The neck joins a turning column to a phone holder's tilt hinge. Heights are above the desk, y is behind the turning axis.

- Root: flat seat at height 109, 36.4 mm wide, y = 9 to 24. Two 2.9 mm screws come up 6.5 mm at x = ±9, y = 15.8; between them a key 7 x 2.6 x 1.6 mm.
- Hinge: horizontal axis at height 206.5, y = 2.3. The holder's tongue with its washers is 10 mm wide and 13 mm high.
- M4 x 22 screw; spring stack 8 mm across, 2.9 mm high, pressing 170 N; locknut 7 mm across flats. Recess them all.
- Stop the holder 35 degrees down and 145 up. Its 26 mm disc has its back 6.8 mm from the axis.
- A phone hangs in front, in a clamp. At 35 degrees down, the lower edge of the clamp's back reaches y = 12.3 at height 174. Its lower jaw reaches back to y = 9.5 with a phone 78 mm wide, and to y = 17, at height 152, when fully open: below 175 mm, stay behind both.
- A separate crowned plastic cover closes the back.
- Push: 10 N at the hinge.
- Make 60,000 a year.

The root is well behind the turning axis and the hinge almost on it, so the neck rises upright and then bends 35 degrees forward above 171 mm. That leaves the space in front free for a phone up to 90 mm wide, though the clamp's back edge passes the neck with only 13.3 - 12.3 = 1 mm to spare. With a wider one a plain front is in the way: it lies at y = 13.3 where the fully open jaw reaches y = 17, and 3.7 mm at 54 mm below the hinge stops the holder up to 4 degrees early. So a round hollow 4.5 mm deep crosses the front between heights 141 and 163. Its bottom lies at 13.3 + 4.5 = 17.8, which clears the jaw by 17.8 - 17 = 0.8 mm. An upright phone can dip only about 15 degrees before the clamp's end jaw nears the neck, and only with that jaw pushed in at least 8 mm; fully out, it strikes the column's cap. No neck from this root cures that: at 35 degrees down the end jaw, even pushed right in, reaches y = 32.5, well behind the seat's rear edge at 24, and when 8 mm in it passes less than 4 mm above the seat, so no neck can run back under it. Whether 15 degrees will do for an upright phone is for the lead engineer to decide. The instructions must give this limit.

I mould it in PC-ABS as a channel open to the back, with 1.5 mm walls. With the cover welded on it becomes a box. The front wall follows the hollow back to y = 19.3, so I ask the cover's designer to cut its tongue, which reaches 1.2 mm in from the seam at y = 20, to 0.5 mm between heights 147 and 158. At the root, 10 N x 97 mm gives about 970/(36 x 1.5 x 12) = 1.5 MPa. At the hollow, where front and cover are only some 3.4 mm apart from middle to middle, 10 N x 54 mm gives 540/(29 x 1.5 x 3.4) = 3.7 MPa, and about 6 MPa at the cover's crown; PC-ABS bears some 50. The hinge gives about 0.4 mm more for it. The screws work harder: a push from the front pries on the root's rear edge, 4.2 mm behind them, with 970/4.2 = 230 N, or 115 N each. That is to be tested.

The head is a fork 26.6 mm wide with a 10 mm gap. One ear has a round pocket for the springs, the other a hexagonal one that holds the nut. Each leaves a 1.6 mm floor, so the 170 N presses almost straight on the washers. Lead-ins let the ears spring over them.

The disc lands on the ears' rear flanks at one end and on two moulded shoulders at the other, which makes the stops. The root's floor is 2.4 mm thick, and its screw bosses stand off the front wall on ribs, which limits sink marks.

The part in build123d (millimetres):

```python
"""Neck."""

import functools
import math
from build123d import *

DRAFT = 1.0
RIB_DRAFT = 0.6
BIG_SCREW_L = 9.5
BIG_PILOT = 2.3
BIG_BOSS = 6.0
TIP_ROOM = 0.6  # beyond a screw's tip
PLINTH_T = 3
NECK = [(109, 18.2, 10.3, 3.6), (124, 16.7, 12.6, 3.6), (139, 15.5, 13.8, 3.6), (154, 14.5, 14.4, 3.6), (171, 13.6, 14.6, 3.6),
        (180.5, 13.3, 14.7, 4.1), (190, 13.1, 14.8, 5.2), (198.5, 13, 14.8, 6), (207, 13, 14.8, 6.4)]
NECK_BACK, NECK_CROWN, NECK_DRAFT = 20, 1.1, 1.5
NECK_Z, NECK_TOP = NECK[0][0], 194.2
NECK_WALL = 1.5
NECK_FLOOR = 2.4
SCARF = 15
NECK_SCREWS = [(9, 15.8), (-9, 15.8)]
NECK_KEY = (7, 2.6)
NECK_BOSS_TOP, NECK_BOSS_WALL = NECK_Z + BIG_SCREW_L - 1.2, 1.3  # the screws' bosses stand off the front wall on two ribs
HEAD_Y, HEAD_Z, LEAN, BEND_Z = 2.3, 206.5, 35, NECK[4][0]
EAR_D = 13
FORK_W = 26.6
FORK_GAP = 10
FORK_FLOOR = 1.6
FORK_DEPTH = 7.2
DISC_SPRING_D = 8
FORK_LEAD = (1.3, 0.5)  # length and depth of the lead-in on which the ears spring over the washers
DISC_BACK = 6.8
M4_CLEAR = 4.3
JAW_HOLLOW = (1.8, 152.4, 16)  # axis (y and height) and radius of the hollow that clears the open lower jaw by 0.8
FRONT, SIDE = Plane.XZ, Plane.YZ


def tan(degrees):
    return math.tan(math.radians(degrees))


def drafted(sketch, root, tip, plane=Plane.XY, draft=DRAFT, mode=Mode.ADD):
    """A rib, pad or pocket: the sketch lies at the root, and the sides lean in toward the tip."""
    for face in sketch.faces():
        face = face if face.normal_at().Z > 0 else -face
        solid = Solid.extrude_taper(face, (0, 0, abs(tip - root)), draft) if draft else Solid.extrude(face, (0, 0, abs(tip - root)))
        add((solid if (solid.center().Z > 0) == (tip > root) else solid.mirror(Plane.XY)).moved(plane.offset(root).location), mode=mode)


def posts(spots, d, root, tip, plane=Plane.XY, draft=RIB_DRAFT, mode=Mode.ADD):
    """Round bosses, d across at the tip."""
    high, way = abs(tip - root), plane.z_dir * (1 if root > tip else -1)
    places = [Plane(plane.from_local_coords((x, y, tip)), z_dir=way) for x, y in spots]
    add([Solid.make_cone(d / 2, d / 2 + high * tan(draft), high, p) if draft else Solid.make_cylinder(d / 2, high, p) for p in places], mode=mode)


def holes(spots, d, start, end, plane=Plane.XY):
    posts(spots, d, start, end, plane, 0, Mode.SUBTRACT)


def blocks(*spans):
    """A sketch of rectangles, each from x0 to x1 and from y0 to y1."""
    with BuildSketch(mode=Mode.PRIVATE) as sketch:
        for x0, x1, y0, y1 in spans:
            with Locations(((x0 + x1) / 2, (y0 + y1) / 2)):
                Rectangle(abs(x1 - x0), abs(y1 - y0))
    return sketch.sketch


def outline(points, radius=0):
    with BuildSketch(mode=Mode.PRIVATE) as sketch:
        with BuildLine():
            Polyline(*points, close=True)
        make_face()
        if radius:
            fillet(sketch.vertices(), radius)
    return sketch.sketch


def oval(x, y, width, length):
    """An upright slot."""
    with BuildSketch(mode=Mode.PRIVATE) as sketch:
        with Locations((x, y)):
            SlotOverall(length, width, rotation=90)
    return sketch.sketch


BEND_R = (HEAD_Z - (NECK_BACK - HEAD_Y) / tan(LEAN) - BEND_Z) / tan(LEAN / 2)
SEAM_END = HEAD_Y + (HEAD_Z - NECK_TOP) * tan(LEAN)
STOP_FACE = DISC_BACK + FORK_GAP / 2 * tan(DRAFT)  # where the back of the holder's disc, drafted 1 degree, meets the ears


def neck_place(run):
    """Carries a level section round the neck's bend, to this height along the seam."""
    turn = min(max(math.degrees((run - BEND_Z) / BEND_R), 0), LEAN)
    return Pos(0, NECK_BACK - BEND_R, BEND_Z) * Rot(turn, 0, 0) * Pos(0, BEND_R - NECK_BACK, run - BEND_Z - math.radians(turn) * BEND_R)


def on_head(down, back):
    """A point of the side view, from the tilt axis down along the leaning seam and back from it."""
    return tuple(Vector(back, -down).rotate(Axis.Z, LEAN) + Vector(HEAD_Y, HEAD_Z))[:2]


def across(sketch, mode=Mode.ADD):
    """A side view, drawn right through the neck."""
    drafted(sketch, -40, 40, SIDE, 0, mode)


def behind_seam(shift=0):
    bend = math.radians(LEAN) * BEND_R
    low, *arc, high = [tuple((neck_place(BEND_Z + run) * Pos(0, NECK_BACK + shift)).position)[1:] for run in (-100, 0, bend / 2, bend, 60)]
    with BuildSketch(mode=Mode.PRIVATE) as side:
        with BuildLine():
            ThreePointArc(*arc)
            Polyline(arc[-1], high, (60, high[1]), (60, low[1]), low, arc[0])
        make_face()
    return side.sketch


def between(low, low_slope, high, high_slope):
    """The side view of a stretch of the neck. Its ends lie at these heights on the seam, and rise toward the back by these angles."""
    return outline([*[(y, low + (y - NECK_BACK) * tan(low_slope)) for y in (-20, 40)], *[(y, high + (y - SEAM_END) * tan(high_slope)) for y in (40, -20)]])


def neck_loft(sections):
    with BuildPart() as body:
        for stretch in (sections[:5], sections[4:7], sections[6:]):  # upright, bend and head
            loft(stretch)
    return body.part


@functools.cache
def neck_body(inset=0, back=1):
    sections = []
    for run, half, front, _ in NECK:
        narrow, wide = (half - inset + (y - NECK_BACK) * tan(NECK_DRAFT) for y in (front + inset, NECK_BACK + back))
        with BuildSketch(mode=Mode.PRIVATE) as section:
            with BuildLine():
                ThreePointArc((-narrow, front + inset), (0, front - NECK_CROWN + inset), (narrow, front + inset))
                Polyline((narrow, front + inset), (wide, NECK_BACK + back), (-wide, NECK_BACK + back), (-narrow, front + inset))
            make_face()
            fillet(section.vertices().sort_by(Axis.Y)[:2], 0.8)
        sections.append(neck_place(run) * section.sketch)
    return neck_loft(sections)


def jaw_hollow(wall=0):
    """The side view of the hollow across the neck's front, or of the wall behind it."""
    y, z, radius = JAW_HOLLOW
    with BuildSketch(mode=Mode.PRIVATE) as hollow:
        with Locations((y, z)):
            Circle(radius + wall)
    return hollow.sketch


def neck_room(play=0, top=NECK_TOP):
    with BuildPart() as room:
        add(neck_body(NECK_WALL + play, 2))
        across(between(NECK_Z + NECK_FLOOR + play, -DRAFT, top, DRAFT), Mode.INTERSECT)
        across(jaw_hollow(NECK_WALL + play), Mode.SUBTRACT)
    return room.part


def fork_floor():
    """The ridge between the ears, where the mould parts, and the floor's rear end."""
    ridge = HEAD_Z - FORK_DEPTH / math.cos(math.radians(LEAN))
    return (HEAD_Y, ridge), (HEAD_Y + 60, ridge - 60 * tan(2))


def ear_profile():
    """The fork from the side; the holder's disc lands on its rear flank."""
    r = EAR_D / 2
    with BuildSketch(mode=Mode.PRIVATE) as ear:
        with BuildLine():
            ThreePointArc(on_head(0, -r), on_head(-r, 0), on_head(0, r))
            Polyline(on_head(0, r), on_head(4, STOP_FACE), on_head(15.5, STOP_FACE), (SEAM_END + 6.6, NECK_TOP + 6.6 * tan(SCARF)), (SEAM_END, NECK_TOP), on_head(10.2, -r), on_head(0, -r))
        make_face()
    return ear.sketch


def boss_reliefs(play=0):
    """Cored from the root, between the screws' bosses and the front wall."""
    half, top = BIG_BOSS / 2 - 1 + play, NECK_BOSS_TOP - 1 + play
    with BuildPart() as reliefs:
        for x, y in NECK_SCREWS:
            drafted(blocks((x - half, x + half, 5, y - BIG_PILOT / 2 - NECK_BOSS_WALL + play)), NECK_Z, top)
        add(neck_body(NECK_WALL - 0.1 - play, 4), mode=Mode.INTERSECT)
    return reliefs.part


@functools.cache
def make_neck():
    floor, (ridge, rear) = FORK_GAP / 2 + FORK_FLOOR, fork_floor()
    with BuildPart() as inside:
        drafted(blocks(*[(side * (FORK_GAP / 2 - 0.6), side * (FORK_GAP / 2 + 1.4), BEND_Z, NECK_TOP + 2) for side in (-1, 1)]), 5, -25, FRONT, RIB_DRAFT)  # under the ears
        across(outline([on_head(5, 3), on_head(16.5, 3), on_head(36, -6.5), on_head(36, -12), on_head(5, -12)]), Mode.INTERSECT)
        for x, _ in NECK_SCREWS:
            drafted(blocks((x - BIG_BOSS / 2, x + BIG_BOSS / 2, NECK_Z + 1, NECK_BOSS_TOP)), -8, 1.35 - NECK_BACK, FRONT, RIB_DRAFT)
        add(neck_body(NECK_WALL / 2, 4), mode=Mode.INTERSECT)
    coring = outline([on_head(4.4, 5.1), on_head(15, 5.1), on_head(8.6, -5)], 0.9)  # in the ears' outer faces
    with BuildPart() as gap:
        mouth = [(-20, FORK_LEAD[1]), (-EAR_D / 2, FORK_LEAD[1]), (FORK_LEAD[0] - EAR_D / 2, 0), (0, 0), (20, 0)]
        walls = [(FORK_GAP / 2 + wider + abs(y) * tan(RIB_DRAFT), HEAD_Y + y) for y, wider in mouth]  # drafted both ways from the parting
        drafted(outline([*walls, *[(-x, y) for x, y in walls[::-1]]]), BEND_Z, HEAD_Z + EAR_D, draft=0)
        across(outline([on_head(FORK_DEPTH, -15), ridge, rear, (rear[0], HEAD_Z + 20), (-20, HEAD_Z + 20)]), Mode.INTERSECT)
    with BuildPart() as neck:
        add(neck_body())
        across(blocks((-20, 40, NECK_TOP + 1, HEAD_Z + 20)) + behind_seam(), Mode.SUBTRACT)
        across(jaw_hollow(), Mode.SUBTRACT)
        add(neck_room(), mode=Mode.SUBTRACT)
        drafted(ear_profile(), -FORK_W / 2, FORK_W / 2, SIDE, 0)
        add(inside.part)
        add(gap.part, mode=Mode.SUBTRACT)
        add(boss_reliefs(), mode=Mode.SUBTRACT)
        for side in (-1, 1):
            drafted(outline([on_head(*p) for p in ((5, -5.3), (7, -STOP_FACE), (12.5, -STOP_FACE), (15, -5.3))]), side * (FORK_GAP / 2 + 0.1), side * 9, SIDE, 0)  # the forward stop
            drafted(coring, side * FORK_W / 2, side * floor, SIDE, DRAFT, Mode.SUBTRACT)
        posts([(HEAD_Y, HEAD_Z)], DISC_SPRING_D + 0.4, FORK_W / 2, floor, SIDE, DRAFT, Mode.SUBTRACT)
        with BuildSketch(mode=Mode.PRIVATE) as trap:
            with Locations((HEAD_Y, HEAD_Z)):
                RegularPolygon(3.65, 6, major_radius=False)
        drafted(trap.sketch, -FORK_W / 2, -floor, SIDE, RIB_DRAFT, Mode.SUBTRACT)
        holes([(HEAD_Y, HEAD_Z)], M4_CLEAR, -FORK_W / 2, FORK_W / 2, SIDE)
        holes(NECK_SCREWS, BIG_PILOT, NECK_Z, NECK_Z - PLINTH_T + BIG_SCREW_L + TIP_ROOM)
        drafted(oval(NECK_SCREWS[0][1], 0, NECK_KEY[1] + 0.2, NECK_KEY[0] + 0.2).rotate(Axis.Z, 90), NECK_Z, NECK_Z + NECK_FLOOR + 0.3, draft=0, mode=Mode.SUBTRACT)
    return neck.part


result = make_neck()
```
